Needed 400 times a year: the hard body of a prosthetic fingertip, which gives the metal tip link its finger shape and carries a soft grip on the palm side. From the tip joint's axis, with x along the link, the link's post is 5.4 mm wide and 5.6 mm high, ends at x = 11.8, and takes an M2 × 8 cap screw, head 3.8 mm, at y = −0.4, with thread from x = 8.8 inward; behind the post, an arm of the same width rises on the back side to a pin at (−7.0, 4.4), with an end radius of 2.2 mm; the middle link, 10 mm wide with an end radius of 2.9 mm, swings about 45° round the axis. The silicone grip is about 1.5 mm thick, is moulded on and must not peel, a soft plug closes the screw's access hole, and the whole tip may be 20 mm wide and reach x = 22. Objects press with 49 N near (12, −8), wet or dry.

A sculpted shape with a pocket, cross holes and undercuts suits printing in nylon powder; a mould would need several slides for 400 a year.

The pocket fits the post with 0.2 mm all round, so the post takes the load and the screw only clamps. The head sits at x = 13.8 on 2 mm of nylon, which leaves 3 mm of the M2 in thread. Its counterbore is 4.4 mm wide, with a small recess on each side for barbs on the plug.

Behind the post, a relief of R3.2, 10.6 mm wide, clears the swinging link's round end and its sides by 0.3 mm. At full bend it is tighter: the link's palm side spreads 2.5° from its centre line and passes the relief's corner at (1.2, −3.3) with only about 0.17 mm. A print can be that much oversize, so swing each finger through its full bend and file that corner if it rubs.

On the palm side the core lies about 1.5 mm under the finished surface. Glue alone could peel at the edges, so a ledge along each side, 11 mm long, lets the silicone tuck in, and three 1.4 mm holes let it run through the core. The back stays bare nylon, down to a wavy seam.

The model, in CadQuery:

```python
"""Tip cover."""

import math
import cadquery as cq

LUG_W = 2.7
MIDDLE_W = 5
COVER_SCREW = 2
POST_L = 11.8
POST_H = 2.8
TIP_SCREW_Y = -0.4
TIP_SCREW_SEAT = 13.8
TIP_FULL = (2.4, 2.6)
COVER_GAP = 0.2
COVER_PLAY = 0.3
TIP_ROWS = [(-7, 6.9, -4.2, 7.8, -0.4), (0, 7.3, -5.7, 7.3, -0.5), (6, 8, -6.8, 6.3, -0.7), (10, 8.3, -7.9, 5.3, -1),
            (13, 8, -8.3, 4.4, -1.3), (16, 7, -7.8, 2.9, -1.6), (18.3, 5.2, -6.2, 1.4, -1.7), (19.7, 2.8, -4, 0, -1.7), (20.2, 0.7, -2.3, -1.2, -1.7)]
TIP_SEAM = [(-9, 0), (1.4, -0.6), (6.5, 0.4), (11, -0.2), (15.5, -1.1), (23, -0.8)]
TIP_PAD_T, TIP_RELIEF_R, TIP_FLAP = 1.5, 3.2, 1.2
TUCK_X, TUCK_Y, TUCK_W, STRAND_D, STRANDS = (3, 14), -2.2, 4.6, 1.4, [(7.5, -4.4), (10.7, -4.6), (13.9, -4.4)]
PLUG_D, PLUG_FROM, PLUG_BARB = 4.4, 16, (0.8, 2.4, 0.5)  # it closes the DIN 974 counterbore for M2; a barb on each side: length, width, height


def polar(centre, radius, angle):
    return centre[0] + radius * math.cos(math.radians(angle)), centre[1] + radius * math.sin(math.radians(angle))


def bearing(a, b):
    return math.degrees(math.atan2(b[1] - a[1], b[0] - a[0]))


FAR = 60


def outline(circles):
    """A closed wire of tangent lines and arcs round the circles."""
    ways = [bearing(a, b) - 90 + math.degrees(math.asin((ra - rb) / math.dist(a, b))) for (a, ra), (b, rb) in zip(circles, circles[1:] + circles[:1])]
    wire = cq.Workplane("XY").moveTo(*polar(*circles[0], ways[-1]))
    for k, (centre, r) in enumerate(circles):
        before, after, (following, next_r) = ways[k - 1], ways[k], circles[(k + 1) % len(circles)]
        turn = (after - before) % 360 if r > 0 else -((before - after) % 360)
        if r:
            wire = wire.threePointArc(polar(centre, r, before + turn / 2), polar(centre, r, after))
        wire = wire.lineTo(*polar(following, next_r, after))
    return wire.close()


def rounded(corners):
    """A closed wire with the corners (x, y, radius)."""
    circles = []
    for k, (x, y, r) in enumerate(corners):
        way = bearing(corners[k - 1], (x, y))
        turn = (bearing((x, y), corners[(k + 1) % len(corners)]) - way + 180) % 360 - 180
        r = math.copysign(r, turn)
        circles.append((polar((x, y), r / math.cos(math.radians(turn / 2)), way + turn / 2 + 90), r))
    return outline(circles)


def between(rows, count, steps):
    """Rows at even steps, on curves that pass through the given ones and never overshoot them."""
    rates = [[(v - u) / h for u, v in zip(a, b)] for a, b, h in zip(rows, rows[1:], steps)]
    slopes = [rates[0], *([2 * p * q / (p + q) if p * q > 0 else 0 for p, q in zip(a, b)] for a, b in zip(rates, rates[1:])), rates[-1]]
    out = []
    for i in range(count):
        s, k = i * sum(steps) / (count - 1), 0
        while k < len(steps) - 1 and s > steps[k]:
            s, k = s - steps[k], k + 1
        t, h = s / steps[k], steps[k]
        out.append([(1 + 2 * t) * (1 - t) ** 2 * a + t * (1 - t) ** 2 * h * p + t * t * (3 - 2 * t) * b + t * t * (t - 1) * h * q
                    for a, b, p, q in zip(rows[k], rows[k + 1], slopes[k], slopes[k + 1])])
    return out


def oval(angle, full):
    """A point of a unit oval: full is 2 for a circle and more for a squarer one."""
    c, s = polar((0, 0), 1, angle)
    r = (abs(c) ** full + abs(s) ** full) ** (-1 / full)
    return r * c, r * s


def skin(rings):
    """A smooth solid through closed rings of points."""
    def arc(ring, start, count):
        at = lambda k: ring[k % len(ring)]
        ways = [((at(k + 1) - at(k - 1)) * 8 - at(k + 2) + at(k - 2)) * (1 / 12) for k in (start, start + count)]
        return cq.Edge.makeSpline([at(start + k) for k in range(count + 1)], tangents=ways, parameters=list(range(count + 1)), scale=False)
    half = len(rings[0]) // 2
    wires = [cq.Wire.assembleEdges([arc(ring, 0, half), arc(ring, half, half)]) for ring in rings]
    return cq.Workplane(obj=cq.Solid.makeLoft(wires))


def cover_body(rows, full, count):
    steps = [math.hypot(b[0] - a[0], b[1] - a[1]) for a, b in zip(rows, rows[1:])]
    points = [oval(a, full[a > 180]) for a in range(90, 360, 15)] + [oval(a, full[0]) for a in range(0, 90, 15)]
    return skin([[cq.Vector(x, mid + s * (back - mid if s > 0 else mid - palm), c * w) for c, s in points]
                 for x, w, palm, back, mid in between(rows, count, steps)])


def tip_body(wall=0):
    x0, w0, palm0, back0, _ = max(TIP_ROWS, key=lambda row: row[1])
    along, across, high = 1 - wall / (TIP_ROWS[-1][0] - x0), 1 - wall / w0, 1 - 2 * wall / (back0 - palm0)
    return cover_body([(min(x, x0 + (x - x0) * along), w * across, mid + (palm - mid) * high, mid + (back - mid) * high, mid)
                       for x, w, palm, back, mid in TIP_ROWS], TIP_FULL, 18)


def plug_barbs(play=0):
    length, width, height = PLUG_BARB
    return (
        cq.Workplane("YZ", origin=(PLUG_FROM - play, TIP_SCREW_Y, 0))
        .rect(width + 2 * play, PLUG_D + 2 * (height + play))
        .extrude(length + play)
        .edges("|X")
        .fillet(0.5)
    )


def tip_relief():
    """The room in which the middle link turns."""
    return outline(
        [((-12, -12), 0), ((TIP_FLAP, -12), 0), ((TIP_FLAP, -3.3), 0), ((0, 0), TIP_RELIEF_R), ((-12, 4.3), 0)]
    ).extrude(MIDDLE_W + COVER_PLAY, both=True)


def tip_blank():
    side = rounded(
        [(-4, -4.1, 1), (-3, -12, 0), (25, -12, 0), (25, 12, 0), (1, 12, 0), (-5.4, 6.4, 0.5), (-4.2, 4.4, 3), (-6, 0, 5)]
    ).extrude(10, both=True)
    return tip_body().intersect(side).cut(tip_relief())


def below_seam():
    x, y = TIP_SEAM[0]
    return (
        cq.Workplane("XY")
        .spline(TIP_SEAM)
        .line(FAR, 0)
        .line(0, -FAR)
        .lineTo(x - FAR, y - FAR)
        .lineTo(x - FAR, y)
        .close()
        .extrude(FAR, both=True)
    )


def tip_pad_room():
    """All that is silicone in the fingertip: the palm side of the seam, less the cover's core."""
    ahead = cq.Workplane("XY", origin=(TIP_FLAP, 0, 0)).box(FAR, FAR, FAR, centered=(False, True, True))
    tuck = (
        rounded([(TUCK_X[0], TUCK_Y, 0.8), (TUCK_X[1], TUCK_Y, 0.8), (TUCK_X[1], 10, 0), (TUCK_X[0], 10, 0)])
        .extrude(5)
        .translate((0, 0, TUCK_W))
    )
    strands = cq.Workplane("XY").pushPoints(STRANDS).circle(STRAND_D / 2).extrude(FAR, both=True)
    core = tip_body(TIP_PAD_T).intersect(ahead).cut(tuck).cut(tuck.mirror("XY")).cut(strands)
    return below_seam().cut(core)


grown = POST_H + COVER_GAP
post_room = (
    cq.Workplane("XY")
    .polyline([(-12, -grown), (POST_L, -grown), (POST_L, grown), (1.2, grown), (-5.5, 6.5), (-12, 6.5)])
    .close()
    .extrude(LUG_W + COVER_GAP, both=True)
)

cover = tip_blank().cut(tip_pad_room()).cut(post_room)
cover = (
    cover.copyWorkplane(cq.Workplane("YZ", origin=(TIP_SCREW_SEAT + 8, 0, 0)))
    .pushPoints([(TIP_SCREW_Y, 0)])
    .cboreHole(COVER_SCREW + 0.4, PLUG_D, 8, 11)
    .cut(plug_barbs(COVER_GAP))
)

result = cover
```
